A pallet-wrapping robot steers by a spring that turns its front unit toward the load. This part holds one end of that spring. The same part is used at both ends, so 600 are needed a year.

- One stands up from the steering plate (8 mm steel). The other hangs from the deck (10 mm steel), whose underside is 100 mm above the plate's top face.
- The spring's centre line runs 50 mm above the plate. Its hooks are 5.5 mm wire, 45 mm inside, and pull up to 720 N. They turn round the part and must not wander along it.
- At full lock the part on the plate also strikes a polyurethane stop, 40 mm across, centred 78 mm above the plate. If the steering is let go, expect a blow of about 11 kN. The stop can be placed to suit the part's width.
- Nothing may stand out beyond the far face of either plate.
- Dry indoor use, some dust.

The blow sizes this part, not the spring. 11 kN at 78 mm is 858 N m. A 30 mm round has a section modulus of 2,650 mm³, so the stress at its foot is 324 MPa. S235 would bend, so I take S355 and accept a thin margin. The spring's 720 N at 50 mm adds only 14 MPa.

The post is 95 mm long, which leaves 5 mm to the opposite plate and covers nearly the whole face of the stop. The hook sits in a groove 6 mm wide and 2 mm deep, centred 50 mm from the foot. Because the spring runs midway between the two plates, the same post works upright or hanging.

It is turned from 30 mm bar. A 12 mm spigot, 7 mm long, locates it in a hole in either plate for welding, and stays below the far face.

CAD program (build123d, mm):

```python
"""Spring post."""

from build123d import *

PLATE_Z = 170
SPRING_Z = 220
SPRING_POST_D = 30
HOOK_GROOVE = 2


def turn(*profile, mode=Mode.ADD):
    """Revolves (radius, z) points about z."""
    with BuildSketch(Plane.XZ) as half:
        Polygon(*profile, align=None)
    revolve(half.sketch, Axis.Z, mode=mode)


def stepped(z, outside, inside=(), edge=0.5):
    """A turned body from z upward. Steps are (diameter, the z where it ends); outer corners are chamfered by edge."""
    def stairs(steps):
        starts = [z, *(end for _, end in steps)]
        return [Vector(d / 2, level) for (d, end), start in zip(steps, starts) for level in (start, end)]

    corners, profile = stairs(outside) + stairs(inside or [(0, outside[-1][1])])[::-1], []
    for before, p, after in zip(corners[-1:] + corners, corners, corners[1:] + corners[:1]):
        a, b = p - before, after - p
        broken = edge and p.X > 0 and a.cross(b).Z > 0 and min(a.length, b.length) > 1.9 * edge
        profile += [p - a.normalized() * edge, p + b.normalized() * edge] if broken else [p]
    turn(*[(p.X, p.Y) for p in profile])


groove, r, root = SPRING_Z - PLATE_Z, SPRING_POST_D / 2, SPRING_POST_D / 2 - HOOK_GROOVE
with BuildPart() as post:
    stepped(-7, [(12, 0), (SPRING_POST_D, 95)])
    turn((root, groove - 3), (r, groove - 3), (r, groove + 3), (root, groove + 3), mode=Mode.SUBTRACT)  # for the hook

result = post.part
```
